This part carries a 60 g toy quadcopter and stands it on the table. Datum: centre of the craft at table level, z up, nose toward -y; mm.

- Four motors, 8.5 diameter x 20, upright at x, y = ±40.5, lower ends at z 22. Leads leave below, toward the centre.
- Flight board, 32.6 square with 8 wide diagonal arms to radius 29.3. Underside z 19.9; 2.1 holes at (±12.3, -7.5); plugs pushed in at radius 25.8 with 15 N.
- Battery holder, 37 square, lower edge z 17.2, rear notch 12 wide. Its 9 wide hooks at ±x catch upward at z 16.4, 0.8 proud.
- Camera lid, taped below at z 14.9, with 2 mm dowels at (0, -15) and (-3, 13.2).
- Leads to the rear at z 21.9: 1.4 thick at x 5 and 1.2, three 1.0 at x -3.7.

A thumb seats each motor with 30 N, and presses the battery holder home with 30 N; a rotor lifts 0.3 N. Plain two-part mould, 50,000 a year, dry indoor use.

One ABS moulding does it all, parted at z 14.9, the arms' underside. The tray is 41.6 mm square with a 1.2 mm floor. Four hollow arms, 10.2 mm wide, run to sockets that continue down as legs, so nearly all of a thumb's 30 N on a motor goes down its leg to the table.

Each socket is slit 2.2 mm wide toward the tray. It springs round the can and lets the leads out. Four ribs, 8.3 mm apart at the top and 8.38 mm at the ledges, are opened by 0.2 and 0.12 mm, so both ends bear.

Keels 2.2 mm deep under the arms and ribs across the tray carry bending. Four seats hold the board 0.2 mm above the other ribs, which back it when a plug goes in. Both pegs stand in the front half, so it can't go on backwards.

The holder's hooks catch under ledges inside the rim. Floor windows form their undersides without a slide and let the hooks be freed. A comb on the rear rim nips the leads by 0.3 mm.

The part in FreeCAD (millimetres):

```python
"""Frame."""

import FreeCAD as App
import Part
from FreeCAD import Vector
from math import cos, radians, sin, sqrt, tan

DRAFT = 1
SLOPE = tan(radians(DRAFT))
WALL, INSIDE_R = 1.0, 0.4
FIT = 0.2  # clearance between mouldings, each of which holds 0.1
MOTOR_PITCH = 81
MOTOR_R = MOTOR_PITCH / sqrt(2)
ARMS = (-45, 45, 135, -135)  # front left, rear left, rear right, front right
SIDES = (0, 90, 180, 270)
BELLY_Z, ARM_Z = 14.9, 19.7  # underside and top of arms and tray
PLATE = 1.2
FLOOR_Z = BELLY_Z + PLATE
TRAY_W = 41.6
ARM_W, ARM_ROOT = 10.2, 20
RECESS_W, RECESS_END = 7.4, 33.3
SLOT_W, SLOT_START = 2.2, 41.3
LEG_D, LEG_H, LEG_BORE, LEG_DRAFT = 12.7, 27, 9.9, 0.8
LEG_CURVE = ((5.3, 0), (0, 4.2), (-3.9, 11.2))  # from the foot inward: out from the motor's axis, height
GUSSET_CURVE = ((-5.3, 13.8), (-7.6, BELLY_Z))
RIB_W, RIB_ROOT, RIB_GRIP, RIB_EASE, RIB_LEAD, LEDGE_D = 1.1, 0.45, 0.2, 0.08, 0.4, 6.6
MARK_D, MARK_DEPTH, MARK_R, MARK_SIDE, RECESS_MARK_R = 2.4, 0.15, 48.5, 3, 31.3
KEEL_W, KEEL_DEPTH, KEEL_R = 2, 2.2, (16, 23, 34, 40.5)  # under each arm: it begins, is deepest between the middle two radii, and ends
SPINE_SIDE = 3.4  # two ribs cross the tray from each arm to the opposite one, under the board
SEAT_R, KINK_R, REST_R = 14, 23.1, 28.4  # cross ribs: the board's seats, a tie between the corners of the rim, and a rest under the board near each place where a motor's plug is pushed in
PEG_D, PEG_H, POST_D = 2, 2.2, 3
GRID_PITCH, GRID_RIB, GRID_H, GRID_RAIL, GRID_RUNGS = 2.3, 0.9, 0.8, 17, 9  # low grid on the floor inside the rim
GUIDE_AT, GUIDE_H = 3 * GRID_PITCH, 2.6
CATCH_Z = 16.4  # underside of the two ledges, in the middle of the rim's sides at -x and +x
COMB_W, COMB_Z, LEADS_Z, LEAD_NIP = 15, 23.8, 21.9, 0.3  # a comb on the rear rim grips the board's leads, so that no tug reaches their solder
SPRUE_HOLE, WELL_H = 4, 0.6  # the sprue is drilled out of the middle of the tray
HOLDER_W = 37
HOOK_W = 9
HOOK_T = 1.2
BARB = 0.8
BOARD_Z = ARM_Z + FIT  # top of its four seats, which keep it clear of the other ribs
PEGS = ((-12.3, -7.5), (12.3, -7.5))  # both in the front half, so that the board goes on one way only
SUPPLY_PADS = ((5, 13.6), (1.2, 13.6))
CAMERA_PADS = ((-5.6, 14), (-3.7, 14), (-1.8, 14))
CAN_D = 8.5
CAN_L = 20
CAN_TOP = 42
SEAT_Z = CAN_TOP - CAN_L
DOWELS = ((0, -15), (-3, 13.2))
DOWEL_D = 2
POWER_WIRE = 1.4
CAMERA_WIRE = 1.0


def on_arm(angle, r, side=0, z=0):
    """The point r out along an arm, and side to the left of it."""
    a = radians(angle)
    return Vector(r * cos(a) - side * sin(a), r * sin(a) + side * cos(a), z)


def leg_radius(z):
    return LEG_D / 2 - abs(z - BELLY_Z) * tan(radians(LEG_DRAFT))


def bore_radius(z):
    return LEG_BORE / 2 + abs(z - BELLY_Z) * tan(radians(LEG_DRAFT))


def around(shape, angles):
    """Copies of a shape, turned about the z axis."""
    return [shape.rotated(Vector(0, 0, 0), Vector(0, 0, 1), angle) for angle in angles]


def edges_at(shape, z):
    """The edges that lie at height z."""
    return [e for e in shape.Edges if all(abs(v.Z - z) < 0.001 for v in e.Vertexes)]


def side_face(points):
    """A polygon in the XZ plane."""
    corners = [Vector(x, 0, z) for x, z in points]
    return Part.Face(Part.makePolygon(corners + corners[:1]))


def end_face(points, x=0):
    """A polygon square to the x axis."""
    corners = [Vector(x, y, z) for y, z in points]
    return Part.Face(Part.makePolygon(corners + corners[:1]))


def turned(points):
    """A polygon of radii and heights, revolved about the z axis."""
    return side_face(points).revolve(Vector(0, 0, 0), Vector(0, 0, 1), 360)


def drafted(length, width, height, x=0, y=0, z=FLOOR_Z, draft=DRAFT):
    """A block that stands at height z with its middle at x, y, and narrows upward."""
    a, b, lean = length / 2, width / 2, height * tan(radians(draft))
    block = Part.makeWedge(-a, 0, -b, lean - b, lean - a, a, height, b, b - lean, a - lean)
    block.rotate(Vector(0, 0, 0), Vector(1, 0, 0), 90)
    block.translate(Vector(x, y, z))
    return block


def arm_channel():
    """The hollow under the outer half of an arm along +x."""
    start, low = RECESS_END + WALL, LEG_CURVE[-1][1] - 2
    length, height = MOTOR_R - start, ARM_Z - PLATE - low
    channel = drafted(length, RECESS_W, height, start - 0.1 + length / 2, 0, low)
    channel = channel.makeFillet(INSIDE_R, edges_at(channel, ARM_Z - PLATE))
    return channel.cut(Part.makeCone(LEG_D / 2, LEG_D / 2 + height * SLOPE, height, Vector(MOTOR_R, 0, low)))


def keel():
    """The rib under the middle of an arm along +x; its outer end stands in the arm's channel."""
    start, deep, shallow, end = KEEL_R
    low, inside, top = BELLY_Z - KEEL_DEPTH, RECESS_END + WALL / 2, ARM_Z - PLATE / 2
    outline = side_face([(start, BELLY_Z), (deep, low), (shallow, low), (end, BELLY_Z + 1), (end + 0.1, top), (inside, top), (inside, BELLY_Z)])
    rib = outline.translated(Vector(0, -KEEL_W, 0)).extrude(Vector(0, 2 * KEEL_W, 0))
    root = KEEL_W / 2 + (top - low) * SLOPE
    section = end_face([(-KEEL_W / 2, low), (KEEL_W / 2, low), (root, top), (-root, top)])
    return rib.common(section.extrude(Vector(MOTOR_R, 0, 0)))


def socket_rib():
    """One of the ribs that grip the can, on the +x side of a socket at the origin."""
    grip, top = (CAN_D - RIB_GRIP) / 2, LEG_H - 0.2
    ring = turned([(LEDGE_D / 2 - 0.15, BELLY_Z), (LEG_BORE / 2 + 0.5, BELLY_Z), (LEG_BORE / 2 + 0.5, top), (CAN_D / 2 + 0.1, top), (grip, top - RIB_LEAD),
                   (grip + RIB_EASE / 2, SEAT_Z), (LEDGE_D / 2, SEAT_Z)])
    outlines = []
    for z in (BELLY_Z, top):
        flank, root = RIB_W / 2 + (top - z) * tan(radians(LEG_DRAFT)), bore_radius(z) - RIB_ROOT
        side = [(LEDGE_D / 4, flank), (root, flank), (root + WALL, flank + WALL / 2)]
        corners = [Vector(x, -y, z) for x, y in side] + [Vector(x, y, z) for x, y in side[::-1]]
        outlines.append(Part.makePolygon(corners + corners[:1]))
    return ring.common(Part.makeLoft(outlines, True, True))


def slit_outline(r, z):
    """The slit's outline at height z, where its ends have radius r."""
    near, far = SLOT_START + SLOT_W / 2, MOTOR_R - SLOT_W / 2
    a, b, c, d = Vector(near, -r, z), Vector(far, -r, z), Vector(far, r, z), Vector(near, r, z)
    return Part.Wire([
        Part.LineSegment(a, b).toShape(),
        Part.Arc(b, Vector(far + r, 0, z), c).toShape(),
        Part.LineSegment(c, d).toShape(),
        Part.Arc(d, Vector(near - r, 0, z), a).toShape(),
    ])


def arm():
    """One arm along +x with its motor socket, which runs on down as a leg."""
    axis = Vector(MOTOR_R, 0, 0)
    half, rise = ARM_W / 2, ARM_Z - BELLY_Z
    lean = half - rise * SLOPE
    beam = end_face([(-half, BELLY_Z), (-lean, BELLY_Z - rise), (lean, BELLY_Z - rise), (half, BELLY_Z), (lean, ARM_Z), (-lean, ARM_Z)], ARM_ROOT)
    beam = beam.extrude(Vector(MOTOR_R - ARM_ROOT, 0, 0))
    beam = beam.makeFillet(0.4, [e for e in edges_at(beam, ARM_Z) if e.Length > ARM_W])
    leg = turned([(0, 0), *[(leg_radius(z), z) for z in (0, BELLY_Z, LEG_H)], (0, LEG_H)])
    leg = leg.makeFillet(0.3, edges_at(leg, LEG_H))
    bore = turned([(0, 0), *[(bore_radius(z), z) for z in (0, BELLY_Z, LEG_H - 0.2)], (bore_radius(LEG_H) + 0.2, LEG_H), (0, LEG_H)])
    part = beam.fuse(leg.translated(axis)).removeSplitter()
    part = part.cut(bore.translated(axis))
    # The leg's inner side sweeps up from the foot into the arm
    curve = [Vector(MOTOR_R + u, 0, z) for u, z in LEG_CURVE + GUSSET_CURVE]
    rest = Part.makePolygon([curve[-1], Vector(0, 0, BELLY_Z), Vector(0, 0, -1), Vector(curve[0].x, 0, -1), curve[0]])
    sweep = Part.Face(Part.Wire([Part.Arc(*curve[:3]).toShape(), Part.Arc(*curve[2:]).toShape()] + rest.Edges))
    part = part.cut(sweep.translated(Vector(0, -LEG_D, 0)).extrude(Vector(0, 2 * LEG_D, 0)))
    lip = Part.Vertex(MOTOR_R - LEG_BORE / 2, 0, GUSSET_CURVE[0][1])
    part = part.makeFillet(0.3, [min(part.Edges, key=lambda e: e.distToShape(lip)[0])])
    part = part.cut(arm_channel())
    part = part.fuse(keel()).removeSplitter()
    # Slit for the leads; it runs right through, and lets the socket spring round the can
    wide = SLOT_W / 2 + LEG_H / 2 * tan(radians(LEG_DRAFT))
    for way in (1, -1):
        outlines = [slit_outline(SLOT_W / 2, BELLY_Z), slit_outline(wide, BELLY_Z + way * LEG_H / 2)]
        part = part.cut(Part.makeLoft(outlines, True, True))
    part = part.fuse([rib.translated(axis) for rib in around(socket_rib(), ARMS)]).removeSplitter()
    for side in (-MARK_SIDE, MARK_SIDE):
        part = part.cut(Part.makeCylinder(MARK_D / 2, MARK_DEPTH, Vector(MARK_R, side, ARM_Z - MARK_DEPTH)))  # ejector marks
    return part


def recess_outline(z):
    """The inside of the rim at height z, with a recess out along each arm."""
    inset = (ARM_Z - z) * SLOPE
    half, side, end, r = TRAY_W / 2 - PLATE - inset, RECESS_W / 2 - inset, RECESS_END - inset, 0.8 - inset
    root, bulge = half * sqrt(2) - side, r - r / sqrt(2)
    edges = []
    for angle in ARMS:
        p = [on_arm(angle, u, v, z) for u, v in (
            (root, -side), (end - r, -side), (end - bulge, bulge - side), (end, r - side),
            (end, side - r), (end - bulge, side - bulge), (end - r, side), (root, side))]
        edges += [
            Part.LineSegment(p[0], p[1]).toShape(),
            Part.Arc(p[1], p[2], p[3]).toShape(),
            Part.LineSegment(p[3], p[4]).toShape(),
            Part.Arc(p[4], p[5], p[6]).toShape(),
            Part.LineSegment(p[6], p[7]).toShape(),
            Part.LineSegment(p[7], on_arm(angle + 90, root, -side, z)).toShape(),
        ]
    return Part.Wire(edges)


def lead_comb():
    """Stands on the rear rim: a slot for each supply lead, and one for the camera's three side by side."""
    slots = [*((x, POWER_WIRE) for x, _ in SUPPLY_PADS), (CAMERA_PADS[1][0], 3 * CAMERA_WIRE)]
    comb = drafted(COMB_W, PLATE - 0.08, COMB_Z - ARM_Z + 0.3, 0, (TRAY_W - PLATE) / 2 - 0.04, ARM_Z - 0.3, DRAFT / 2)
    for x, wires in slots:
        half, low = (wires - LEAD_NIP) / 2, LEADS_Z - POWER_WIRE / 2
        side = [(half, low), (half + 0.02, COMB_Z - 0.5), (half + 0.4, COMB_Z)]
        slot = side_face([(x + u, z) for u, z in side] + [(x - u, z) for u, z in side[::-1]])
        comb = comb.cut(slot.extrude(Vector(0, TRAY_W, 0)))
    return comb


def hook_windows(top):
    """The two windows in the tray's floor through which the ledges' undersides are moulded and the hooks are freed, as solids up to top."""
    rim = TRAY_W / 2 - PLATE
    length, width = rim - HOLDER_W / 2 + HOOK_T + BARB + FIT, HOOK_W + 6 * FIT
    window = Part.makeBox(length, width, top - BELLY_Z, Vector(rim - length, -width / 2, BELLY_Z))
    return around(window, (0, 180))


tray = drafted(TRAY_W, TRAY_W, ARM_Z - BELLY_Z, z=BELLY_Z)
tray = tray.makeChamfer(0.3, edges_at(tray, ARM_Z))
frame = tray.fuse(around(arm(), ARMS)).removeSplitter()
frame = frame.cut(Part.makeLoft([recess_outline(ARM_Z), recess_outline(FLOOR_Z)], True, True))
frame = frame.makeFillet(INSIDE_R, edges_at(frame, FLOOR_Z))

# Ribs under the board carry the arms' bending across the tray
rib_h = ARM_Z - FLOOR_Z
spines = [drafted(2 * REST_R, PLATE, rib_h, 0, y) for y in (-SPINE_SIDE, SPINE_SIDE)]
rests = [drafted(PLATE, RECESS_W + WALL, rib_h, x, 0) for x in (-REST_R, REST_R)]
ribs = [rib for piece in spines + rests for rib in around(piece, ARMS[:2])]
frame = frame.fuse(ribs).removeSplitter()
within = TRAY_W - PLATE
square = Part.makeBox(within, within, rib_h, Vector(-within / 2, -within / 2, FLOOR_Z))
ties = [tie.common(square) for tie in around(drafted(PLATE, 2 * ARM_W, rib_h, KINK_R), ARMS)]
frame = frame.fuse(ties).removeSplitter()

# The board's four seats and two pegs
seat_h = BOARD_Z - FLOOR_Z
seats = around(drafted(PLATE, 2 * SPINE_SIDE, seat_h, SEAT_R), ARMS)
posts = [Part.makeCone(POST_D / 2, POST_D / 2 - seat_h * SLOPE, seat_h, Vector(x, y, FLOOR_Z)) for x, y in PEGS]
frame = frame.fuse(seats + posts).removeSplitter()
peg = Part.makeCylinder(PEG_D / 2, PEG_H, Vector(0, 0, BOARD_Z))
peg = peg.makeChamfer(0.4, edges_at(peg, BOARD_Z + PEG_H))
frame = frame.fuse([peg.translated(Vector(x, y, 0)) for x, y in PEGS]).removeSplitter()

# Low grid inside the rim
rail_l = 2 * (GRID_RAIL - SPINE_SIDE * sqrt(2))
rail = Part.makeBox(GRID_RIB, rail_l, GRID_H, Vector(GRID_RAIL - GRID_RIB / 2, -rail_l / 2, FLOOR_Z))
rungs = []
for i in range(GRID_RUNGS):
    y = (i - (GRID_RUNGS - 1) / 2) * GRID_PITCH
    rungs.append(Part.makeBox((TRAY_W - PLATE) / 2 - GRID_RAIL, GRID_RIB, GRID_H, Vector(GRID_RAIL, y - GRID_RIB / 2, FLOOR_Z)))
grid = rail.fuse(rungs).removeSplitter()
frame = frame.fuse(around(grid, SIDES)).removeSplitter()

# Ribs from the rim centre the battery holder; a longer one at the rear enters its notch, and keeps it from latching the wrong way round
guide_l, key_l = (TRAY_W - HOLDER_W - WALL) / 2, (TRAY_W - PLATE) / 2 - GRID_RAIL
guides = [drafted(PLATE, key_l, GUIDE_H, 0, GRID_RAIL + key_l / 2)]
for y in (-GUIDE_AT, GUIDE_AT):
    guides += around(drafted(guide_l, PLATE, GUIDE_H, HOLDER_W / 2 + FIT + guide_l / 2, y), SIDES)
frame = frame.fuse(guides).removeSplitter()

# The holder's hooks run down two ramps and catch under them, inside the tray, where no finger reaches
frame = frame.cut(hook_windows(FLOOR_Z + GRID_H))
nose, rim = HOLDER_W / 2 + FIT, TRAY_W / 2 - PLATE
ramp = side_face([(nose, CATCH_Z), (rim + 0.3, CATCH_Z), (rim + 0.3, ARM_Z), (rim - 0.1, ARM_Z), (nose, CATCH_Z + 0.8)])
ramp = ramp.translated(Vector(0, -HOOK_W / 2 - 3 * FIT, 0)).extrude(Vector(0, HOOK_W + 6 * FIT, 0))
frame = frame.fuse(around(ramp, (0, 180))).removeSplitter()
frame = frame.fuse(lead_comb()).removeSplitter()
frame = frame.cut([Part.makeCylinder(DOWEL_D / 2 + 0.1, PLATE, Vector(x, y, BELLY_Z)) for x, y in DOWELS])

# The floor is thicker in the middle, where the sprue feeds all four ribs
well = Part.makeBox(2 * SPINE_SIDE, 2 * SPINE_SIDE, WELL_H, Vector(-SPINE_SIDE, -SPINE_SIDE, FLOOR_Z))
frame = frame.fuse(around(well, ARMS[:1])).removeSplitter()
frame = frame.cut(Part.makeCylinder(SPRUE_HOLE / 2, ARM_Z))
frame = frame.cut([Part.makeCylinder(MARK_D / 2 + 0.3, MARK_DEPTH, on_arm(angle, RECESS_MARK_R, 0, FLOOR_Z - MARK_DEPTH)) for angle in ARMS])

result = frame
Part.show(result)
```
